This is the hard shell of a left partial-hand prosthesis; 60 a year are needed, each for another hand, which is supplied as a scan with its 2 mm silicone sleeve. In mm from a datum in the knuckle line (X to the wrist, Y to the thumb, Z to the back), four fingers 14 mm wide bend 73° toward the palm about (2.6, −24.8, −3.2), (−1.9, −8.4, −0.1), (−0.9, 8, 1.2) and (1.4, 24.4, 1.3), and the frame that carries them is bonded in from the wrist side along (1, 0.24, −0.25). Three M3 screws with 8.6 mm heads at (32, −3.7, 12.7), (34, 32.8, 16.5) and (33.2, −2.1, −29.1) hold 4.5 mm nuts in the sleeve, the thumb passes out at (39, 22, −9), and one finger can bring 14.7 N·m, in sweat and soapy water.

No two hands are alike, so a mould would serve once. The shell is printed in PA12 powder from the scan, then tumbled and painted.

Round the hand the wall is about 2 to 2.6 mm. It thickens toward the knuckles, where the fingers' load comes in. Each finger gets a trough 14.6 mm wide, 0.3 mm clear of its cheeks on either side, and cut as deep as the finger swings.

The frame can't enter from the front past those troughs, so grooves for it run through the nose along the given direction. They leave a gap for adhesive.

A wide bay frees the thumb, and the wrist end is cut back to an open rim. At each M3 screw a 9 mm seat outside and a 5.5 mm recess inside leave about 1.6 mm of nylon to clamp. On the thumb-side ridge, where the wall is about 2.2 mm, a seat at the brief's point would lie almost 1 mm deep and leave only about 1.2 mm. So it stands 0.4 mm further out on the same axis, and a low pad carries the head's rim where the ridge falls away. The sleeve's designer is asked to move that nut 0.4 mm outward too. The recesses can't locate the nuts' barrels when the sleeve is pushed in: on the back and in the palm they are less than 0.2 mm deep, and on the ridge only the recess's two sides cut in, by no more than about 0.4 mm. With the hand out of the sleeve, a long M3 screw put through each hole has to find the nut, go in three turns and no more, and pull it up by hand, before the short one takes its place. Three turns are 1.5 mm; the shorter nuts have 2.6 mm of thread, and behind it only 1 mm of silicone covers the skin, which a screw turned right in would pierce.

CAD program (build123d, mm):

```python
"""Outer shell, in the brief's axes.

The frame is a bracket bonded to an inner shell; each finger turns on a track, an arc screwed to the bracket.
The liner is the silicone sleeve; its cuff goes round the wrist, under a strap.
"""

import functools
import math
from build123d import *

FLEXION = 73
TABS = ((46, 12.8, 10.4, 3.1), (-77, 11.8, 8.8, 2.1))  # angle, radius of the screws' heads and of the seat, half the screw spacing
SOCKET_AT, SOCKET_PITCH = (-1, 6, 15.5), 31
KNUCKLE_Y, KNUCKLE_PITCH = -18.8, 16.4
STATIONS = ((65, 2.9, 14.1, 6, 7, 7.5), (70, -2.6, 14.4, 1.5, 7.5, 7), (75, -2.4, 16.1, -0.5, 8, 5.5), (70, -0.5, 17.3, -3, 10, 4.5))
SHELL_ROWS = (
    (-13, -0.03, -20, 26, 0.5, 2, 3, 3, 2, 0.5, -1.5, -3.5, -3.5, -3.5, -2, -1),
    (-11.3, -0.03, -31, 31.5, 1, 5, 7.5, 8, 6, 2, -3, -6.5, -7.5, -7.5, -5, -3),
    (-7.8, -0.03, -39, 36, 1.5, 9, 12, 12.5, 9.5, 4.5, -4.5, -11, -12, -11, -9, -6),
    (-2.7, -0.02, -41, 38, 1.5, 12, 15, 15, 11.5, 6.5, -4.5, -14.5, -16, -14.5, -12, -8.5),
    (4, 0.01, -39.5, 39, 1.5, 12.5, 15.5, 15, 12, 7.5, -4.5, -16.5, -19, -17, -14.5, -10),
    (12, 0.05, -36, 40, 1.5, 12.5, 16, 14.5, 11.5, 7.5, -3.5, -16, -21.5, -20, -16.5, -10.5),
    (21, 0.09, -32.5, 41.5, 1.5, 14.5, 18.5, 15, 11, 6.5, -3, -15.5, -24.5, -24, -19.5, -11.5),
    (31, 0.13, -30, 42, -1, 12.5, 18.5, 15.5, 10.5, 5, -4.5, -19, -28, -27.5, -21.5, -13.5),
    (43, 0.19, -25.5, 39, -5.5, 5.5, 11.5, 13, 9, 2, -10, -24, -31.5, -31, -24.5, -16.5),
)
FULLNESS = 0.8
ROOM_NOSE = ((7, 7), (8.5, 5), (12, 3.8))  # x, wall
NOSE_ROW = (12, 0.05, -31.8, 38, 1.5, 12.5, 16, 14.5, 11.5, 7.5, -3.5, -15.5, -21, -20, -16, -9.5)
SHELL_WALLS, RIM_WALL = (2.8, 2.4, 2.2), 2.2
BOND = 0.2
RIM, RIM_Z, RIM_LEAN = ((35.5, -44), (36.2, -20), (38, -10), (41, 0), (44.6, 13), (46.1, 24), (45.5, 48)), 9, 0.47
THUMB_AT = (39, 22, -9)
THUMB_WAY = (-0.15, 0.8, -0.6)
THENAR = ((12, -31), (4, -23.5), (-10, -19), (-19, -2), (-11, 16), (4, 20), (14, 23), (21, 31))  # the shell's bay round the thumb
DRAW, DRAW_LENGTH, EXIT = (1, 0.24, -0.25), 22, (1, 0.42, -0.3)  # the way the bracket, inner shell and liner leave the outer shell
TROUGH_HALF, TROUGH_FLOOR, TROUGH_BACK = 7.3, -9.8, 3.3
ARCH_R, ARCH_HALF, BOSS_LENGTH, BOSS_WALL = (5.5, 7.3), 3.9, 4.4, 1.9  # the bracket
TIE_ANGLE, TIE = -18, ((2.4, 5.55), (2.4, 6.7), (1.1, 7.1))  # half width and radius of its corners
TIE_BOW = (1.4, 0.6, 0.6)  # how far each corner is set back in the tie's middle, clear of the fingers' cheeks
WAY_PLAY = (0.3, 0.6)
SOCKET_SCREWS = (((32, -3.7, 12.7), (0.07, -0.23, 0.97)), ((34.1, 32.97, 16.85), (0.24, 0.43, 0.87)), ((33.2, -2.1, -29.1), (-0.32, 0.12, -0.94)))  # on the back, on the thumb-side ridge (0.4 further out than the brief's point), and in the palm
WAFER_D = 8.6
WAFER_GRIP = 1.6
ANCHOR_D = 4.5
CUFF_AT, CUFF_TURN, CUFF_X = (68.3, 4, -11), (14, -2, -14), (-12, 2, 15)
CUFF_R = 19.6
CUFF_FLAT = 6.5
STRAP_WIDTH = 19


def polar(radius, angle, about=(0, 0)):
    return (about[0] + radius * math.cos(math.radians(angle)), about[1] + radius * math.sin(math.radians(angle)))


def bearing(point, about=(0, 0)):
    return math.degrees(math.atan2(point[1] - about[1], point[0] - about[0]))


def swung(point, angle, about=(0, 0)):
    return polar(math.dist(point, about), bearing(point, about) + angle, about)


def faired(rows, count, smooth=False):
    """Rows at even steps, on curves that pass through the given ones: without overshoot, or smooth like a batten."""
    steps = [math.hypot(b[0] - a[0], max(abs(v - u) for u, v in zip(a[1:], b[1:]))) for a, b in zip(rows, rows[1:])]
    rates = [[(v - u) / h for u, v in zip(a, b)] for a, b, h in zip(rows, rows[1:], steps)]
    slopes = [rates[0], *([2 * p * q / (p + q) if p * q > 0 else 0 for p, q in zip(a, b)] for a, b in zip(rates, rates[1:])), rates[-1]]
    for k in list(range(1, len(steps))) * 12 * smooth:
        g, h = steps[k - 1], steps[k]
        slopes[k] = [(h * (3 * p - m) + g * (3 * q - n)) / (2 * (g + h)) for p, q, m, n in zip(rates[k - 1], rates[k], slopes[k - 1], slopes[k + 1])]
    out = []
    for i in range(count):
        s, k = i * sum(steps) / (count - 1), 0
        while k < len(steps) - 1 and s > steps[k]:
            s, k = s - steps[k], k + 1
        t, h = s / steps[k], steps[k]
        out.append([(1 + 2 * t) * (1 - t) ** 2 * a + t * (1 - t) ** 2 * h * p + t * t * (3 - 2 * t) * b + t * t * (t - 1) * h * q
                    for a, b, p, q in zip(rows[k], rows[k + 1], slopes[k], slopes[k + 1])])
    return out


def hoop(points):
    return Wire([Edge.make_spline(points, periodic=True, parameters=list(range(len(points) + 1)))])


def outline(points, radius=0, rounded=None):
    """A polygon whose corners are rounded: all of them, or those listed."""
    with BuildSketch(mode=Mode.PRIVATE) as sketch:
        with BuildLine():
            Polyline(*points, close=True)
        make_face()
        if radius:
            fillet([v for v in sketch.vertices() if rounded is None or any(math.dist((v.X, v.Y), points[k]) < 1e-4 for k in rounded)], radius)
    face = sketch.face()
    return face if face.normal_at().Z > 0 else -face


def mirrored(points):
    return [*points, *((x, -y) for x, y in reversed(points))]


def radial(angle, radius, y=0):
    """A plane on the track's arc whose Z points away from the MCP centre and whose X points toward extension."""
    (x, z), (c, s) = polar(radius, angle), polar(1, angle)
    return Plane((x, y, z), x_dir=(-s, 0, c), z_dir=(c, 0, s))


SOCKET = Pos(*SOCKET_AT) * Rot(0, -SOCKET_PITCH, 0)
CUFF = Pos(*CUFF_AT) * Rot(0, 0, CUFF_TURN[2]) * Rot(0, CUFF_TURN[1], 0) * Rot(CUFF_TURN[0], 0, 0)


def station(k):
    """Where finger k stands."""
    _, x, z, fan, droop, roll = STATIONS[k]
    return Pos(x, KNUCKLE_Y + k * KNUCKLE_PITCH, z) * Rot(0, 0, 180 + fan) * Rot(0, droop, 0) * Rot(roll, 0, 0)


def in_socket(k):
    return SOCKET.inverse() * station(k)


def hand_section(row, inset=0, ahead=0):
    x, skew, y0, y1, *heights = row
    across = [math.copysign(abs(round(c, 6)) ** FULLNESS, c) for c, _ in (polar(1, 30 * k) for k in range(12))]
    ring = [Vector(0, (y0 + y1 + (y1 - y0) * c) / 2, z) for c, z in zip(across, heights)]
    ways = [(ring[(k + 1) % 12] - p).normalized() + (p - ring[k - 1]).normalized() for k, p in enumerate(ring)]
    ring = [p + Vector(1, 0, 0).cross(way).normalized() * inset for p, way in zip(ring, ways)]
    return [Vector(x + skew * p.Y, p.Y, p.Z) - Vector(DRAW) * ahead for p in ring]


def cuff_section(x, radius):
    flats = (1, 1, 1, 0.6, -1, -1, -1, -1, -1, -0.6, 1, 1)
    angles = (-10, 22, 55, 90, 106, 138, 170, 202, 235, 270, 286, 318)
    return [(CUFF * Pos(x, *polar(radius, a, (side * CUFF_FLAT, 0)))).position for side, a in zip(flats, angles)]


def skin(sections, count=24):
    """A smooth solid through the sections; its seam runs along the palm."""
    rows = [[sum(p.X for p in ring) / 12, *(v for p in ring[9:] + ring[:9] for v in p)] for ring in sections]
    return Solid.make_loft([hoop([tuple(row[k:k + 3]) for k in range(1, 37, 3)]) for row in faired(rows, count, True)])


@functools.cache
def lining(inset, nose=0, back=0, past=0):
    """The room in the outer shell and cuff, made smaller by inset, by nose more where the inner shell lies, and by back at its blind end."""
    front = [hand_section(NOSE_ROW, wall + inset + nose, (NOSE_ROW[0] - x) * (1 - back / 8) - back * 0.375) for x, wall in ROOM_NOSE]
    hand = [hand_section(row, wall + inset + nose * share) for row, wall, share in zip(SHELL_ROWS[6:], SHELL_WALLS, (0.8, 0, 0))]
    return skin(front + hand + [cuff_section(x + past * (x == CUFF_X[-1]), CUFF_R - inset) for x in CUFF_X])


def thumb_plane():
    return Plane(THUMB_AT, x_dir=Vector(0, -0.6, -0.8).cross(Vector(THUMB_WAY)), z_dir=THUMB_WAY)


def socket_screw_plane(k, depth=0):
    at, way = SOCKET_SCREWS[k]
    return Plane(at, z_dir=way).offset(-depth)


def tie_end(k, side, grow):
    """Where the bracket's tie meets a side of station k."""
    plane = radial(TIE_ANGLE, 0, side * (ARCH_HALF - 0.5))
    section = mirrored([(r + math.copysign(grow, r - sum(ARCH_R) / 2), half + grow) for half, r in TIE])
    return [(in_socket(k) * Pos(plane.from_local_coords((u, 0, r)))).position for r, u in section]


def tie(k, grow=0):
    """The sections of the tie from station k to the next."""
    start, end = tie_end(k, -1, grow), tie_end(k + 1, 1, grow)
    return start, [(p + q) / 2 + Vector(DRAW) * bow for p, q, bow in zip(start, end, TIE_BOW + TIE_BOW[::-1])], end


def drawn_back(points, length=DRAW_LENGTH, way=DRAW):
    """The room that a body with these corners sweeps on its way out of the outer shell."""
    return ConvexPolyhedron([*points, *(p + Vector(way) * length for p in points)], align=Align.NONE, mode=Mode.PRIVATE)


@functools.cache
def trough():
    """Room for a track, and for the first segment as far as it flexes."""
    with BuildPart(mode=Mode.PRIVATE) as room:
        with BuildSketch(Plane.XZ):
            add(outline([(0, 0), swung((4, TROUGH_FLOOR + 3), -FLEXION), swung((6, TROUGH_FLOOR), -FLEXION), swung((26, TROUGH_FLOOR), -FLEXION), (26, 0), polar(24, TABS[0][0])]))
        extrude(amount=TROUGH_HALF, both=True)
        with BuildSketch(radial(TABS[0][0], 0)):
            add(outline(mirrored([(-1, TROUGH_HALF), (TROUGH_BACK, TROUGH_HALF)]), 2.5, (1, 2)))
        extrude(amount=22)
    return room.part


def station_corners(k, inset=0):
    """The corners of the room that station k's two bosses take in their groove."""
    along, across = (play - inset for play in WAY_PLAY)
    return [(in_socket(k) * Pos(radial(angle, radius).from_local_coords((u * (BOSS_LENGTH / 2 + along), v * (y + BOSS_WALL + across), 0)))).position
            for angle, _, seat, y in TABS for radius in (seat + along, ARCH_R[0] - 1) for u in (1, -1) for v in (1, -1)]


def bracket_way():
    """The grooves through which the bracket goes into the outer shell."""
    stations = [station_corners(k) for k in range(4)]
    ties = [middle + end for start, middle, last in (tie(k, BOND) for k in range(3)) for end in (start, last)]
    return [*map(drawn_back, stations + ties), *(drawn_back([p + Vector(DRAW) * (DRAW_LENGTH - 0.5) for p in stations[k]], length, EXIT) for k, length in ((0, 6), (3, 25)))]


@functools.cache
def make_outer_shell():
    with BuildPart() as shell:
        add(skin([hand_section(row) for row in SHELL_ROWS] + [cuff_section(x, CUFF_R + RIM_WALL) for x in CUFF_X[:2]]))
        add(Solid.make_cylinder(WAFER_D / 2, 2, socket_screw_plane(1, 1)))  # pad under the head on the thumb-side ridge; the seat trims it flat
        with BuildSketch(Plane((-20 * RIM_LEAN, 0, RIM_Z + 20))):
            with BuildLine():
                Spline(*RIM)
                Polyline(RIM[-1], (100, RIM[-1][1]), (100, RIM[0][1]), RIM[0])
            make_face()
        extrude(amount=80, dir=(RIM_LEAN, 0, -1), mode=Mode.SUBTRACT)
        split(bisect_by=Plane(CUFF * Plane.YZ.offset(-STRAP_WIDTH / 2 - 1.5).location), keep=Keep.BOTTOM)
        add(lining(-BOND, back=-BOND), mode=Mode.SUBTRACT)
        with BuildSketch(thumb_plane().offset(-4)):
            with BuildLine():
                Spline(*THENAR)
                Polyline(THENAR[-1], (50, THENAR[-1][1]), (50, THENAR[0][1]), THENAR[0])
            make_face()
        extrude(amount=40, dir=THUMB_WAY, mode=Mode.SUBTRACT)
        add([in_socket(k) * trough() for k in range(4)], mode=Mode.SUBTRACT)
        for way in bracket_way():
            add(way, mode=Mode.SUBTRACT)
        for diameter, top, bottom in ((WAFER_D + 0.4, -3, 0), (3.4, -2, 6), (ANCHOR_D + 1, WAFER_GRIP, 5)):
            add([Solid.make_cylinder(diameter / 2, bottom - top, socket_screw_plane(k, bottom)) for k in range(3)], mode=Mode.SUBTRACT)
    return shell.part


result = make_outer_shell()
```
